Two upright walls and a ball screw end at the top of a robot's lift tower. One part must join them, steady the screw and stop the carriage at the top. Datum: x back from the shaft, y from the centre plane, z = 0 on the walls' top edges.

- Walls: y = 66 to 74 each side, ending at x = 144; M4 threads at x = 92, 114 and 136, y = ±70.
- Screw at (108, 0): ball bearing 15 x 32 x 9 from z = 0; the journal ends at z = 11.
- A rubber bumper, 46 across with a 28 hole, is glued underneath round the screw. The drive can press it up slowly with 2540 N; the controller stops a run at speed before it.
- Tower lid: lies at z = 12, two M4 screws at (149, ±77).
- Room: x = 78 to 160, y to ±84 in front and ±88 behind, less the tower's 10 mm rounded corners. Ahead of that, screw heads on the carriage rise to z = 3. The tower's back is lowered over the fitted plate; two strips inside it pass at y = ±80 (at x = 75) to ±82 (at x = 107).
- 300 needed yearly.

A flat plate does all of this: 12 mm of 6061, the height between walls and lid. Outline, bearing seat and wall holes are milled in one set-up. The wall screws don't place the ball screw's upper end, as their 4.5 mm holes leave them 0.25 mm all round: they are tightened with the carriage at the top, so that the plate follows the ball screw.

The bumper's push is the load that counts. Over the 140 mm between the walls' screws, 2540 N bends the plate with 2540 × 0.14 / 4 = 89 N m. Beside the bearing seat 42 mm of width is left, and 89,000 / (42 × 12² / 6) gives 88 MPa, safe for this alloy.

The front edge stays at x = 83, behind the carriage's rising screw heads. Toward the back the plate widens from 154 to 170 mm to reach the lid's two threads. The bearing seat is 9.5 deep with a 26 hole above for the journal's end. The six wall screws sit in 4.5 mm counterbores, so their heads stay under the lid.

The part in build123d (millimetres):

```python
"""Top plate."""

from math import acos, atan2, cos, degrees, hypot, radians, sin
from typing import NamedTuple
from build123d import *

UP = (0, 0, 1)
DOWN = (0, 0, -1)
PITCH = {3: 0.5, 4: 0.7, 5: 0.8, 6: 1, 8: 1.25, 10: 1.5, 12: 1.75, 16: 2}
TAP_DRILL = {3: 2.5, 4: 3.3, 5: 4.2, 6: 5, 8: 6.8, 10: 8.5, 12: 10.2, 16: 14}
CLEAR = {3: 3.4, 4: 4.5, 5: 5.5, 6: 6.6, 8: 9, 10: 11}
COUNTERBORE = {4: 8, 5: 10, 6: 11, 8: 14.5, 10: 17.5}
LEAD_IN = 0.5
SLOT_TRAVEL = 2
NOTCH_L = 24
LID_SCREW = (149, 77)
HOUSING_HALF = 66
SCREW_X = 108
TOP_BEARING = (15, 32, 9)
TOP_PLATE_T, TOP_PLATE_FRONT, TOP_PLATE_BACK, TOP_PLATE_HALF, TOP_SCREWS_X = 12, 83, 157, 85, (92, 114, 136)
WALL_T = 8
SEAL_W = 2.5


def polar(r, angle):
    return r * cos(radians(angle)), r * sin(radians(angle))


def pair(x, y):
    return [(x, y), (x, -y)]


def level(points, z):
    return [(x, y, z) for x, y in points]


class Holes(NamedTuple):
    """Like holes: kind is drill, tap, ream, seat (a close bore), pocket, slot (along x), notch (along y), groove (for an O-ring), counterbore, countersink or lead-in."""
    name: str
    kind: str
    d: float
    at: list
    way: tuple
    depth: float
    through: bool = False
    fine: float = 0

    @property
    def pitch(self):
        return self.fine or PITCH[self.d]

    @property
    def core(self):
        return self.d - self.fine if self.fine else TAP_DRILL[self.d]

    @property
    def drilled(self):
        """How deep the full diameter of the drill goes."""
        return self.depth + (0 if self.through else {"tap": 3 * self.pitch if self.kind == "tap" else 0, "ream": 1.5}.get(self.kind, 0))

    def profile(self):
        r = (self.d + SEAL_W if self.kind == "groove" else self.d) / 2
        if self.kind == "countersink":
            return [(r, 0), (r - self.depth, self.depth)]
        if self.kind == "lead-in":
            return [(r + self.depth, 0), (r, self.depth)]
        if self.kind == "tap" and not self.through:
            return [(r, 0), (r, self.depth), (self.core / 2, self.depth), (self.core / 2, self.drilled)]
        if self.kind in ("ream", "seat"):
            pilot = [(r - 0.1, self.depth), (r - 0.1, self.drilled)] if self.drilled > self.depth else []
            return [(r + LEAD_IN, 0), (r, LEAD_IN), (r, self.depth), *pilot]
        return [(r, 0), (r, self.depth)]


def spun(*points):
    """A solid of revolution about z through points (r, z)."""
    return Solid.revolve(Face(Wire.make_polygon([(r, 0, z) for r, z in points])), 360, Axis.Z)


def slots(holes):
    with BuildSketch(*[Plane.XY.offset(z).shift_origin((x, y, z)) for x, y, z in holes.at]) as outline:
        if holes.kind == "slot":
            SlotCenterToCenter(SLOT_TRAVEL, holes.d)
        else:
            SlotCenterToCenter(NOTCH_L, holes.d, rotation=90)
    return outline.sketch


def cut_holes(*patterns):
    for holes in patterns:
        if holes.kind in ("slot", "notch"):
            extrude(slots(holes), amount=holes.depth, dir=holes.way, mode=Mode.SUBTRACT)
        else:
            side = holes.profile()
            inside = side[0][0] - SEAL_W if holes.kind == "groove" else 0
            tool = spun((inside, 0), *side, (inside, side[-1][1]))
            add([Plane(p, z_dir=holes.way).location * tool for p in holes.at], mode=Mode.SUBTRACT)


def wrap(*circles, z=0):
    """The outline of a band drawn tight round circles (x, y, r), listed anticlockwise."""
    ahead = circles[1:] + circles[:1]
    out = [degrees(atan2(b[1] - a[1], b[0] - a[0]) - acos((a[2] - b[2]) / hypot(b[0] - a[0], b[1] - a[1]))) for a, b in zip(circles, ahead)]
    with BuildSketch(Plane.XY.offset(z)) as outline:
        with BuildLine():
            for k, (a, b) in enumerate(zip(circles, ahead)):
                CenterArc(a[:2], a[2], out[k - 1], (out[k] - out[k - 1]) % 360)
                Line(Vector(a[:2]) + polar(a[2], out[k]), Vector(b[:2]) + polar(b[2], out[k]))
        make_face()
    return outline.sketch


TOP_SCREWS = [p for x in TOP_SCREWS_X for p in pair(x, HOUSING_HALF + WALL_T / 2)]
SCREW_AXIS = [(SCREW_X, 0)]
TOP_SINK = 4.5
TOP_PLATE_HOLES = [
    Holes("screw end room", "pocket", TOP_BEARING[1] - 6, level(SCREW_AXIS, 0), UP, TOP_PLATE_T, True),
    Holes("bearing", "seat", TOP_BEARING[1], level(SCREW_AXIS, 0), UP, TOP_BEARING[2] + 0.5),
    Holes("wall screws", "drill", CLEAR[4], level(TOP_SCREWS, 0), UP, TOP_PLATE_T, True),
    Holes("wall screw heads", "counterbore", COUNTERBORE[4], level(TOP_SCREWS, TOP_PLATE_T), DOWN, TOP_SINK),
    Holes("lid screws", "tap", 4, level(pair(*LID_SCREW), TOP_PLATE_T), DOWN, 9),
]


def top_plate_outline():
    x, y, front, side = TOP_PLATE_BACK - 10, TOP_PLATE_HALF - 10, TOP_PLATE_FRONT + 7, TOP_SCREWS[0][1]
    return wrap((front, -side, 7), (x, -y, 10), (x, y, 10), (front, side, 7))


outline = top_plate_outline()
height = TOP_PLATE_T
holes = TOP_PLATE_HOLES

with BuildPart() as plate:
    extrude(outline, amount=height, dir=UP)
    cut_holes(*holes)

result = plate.part
```
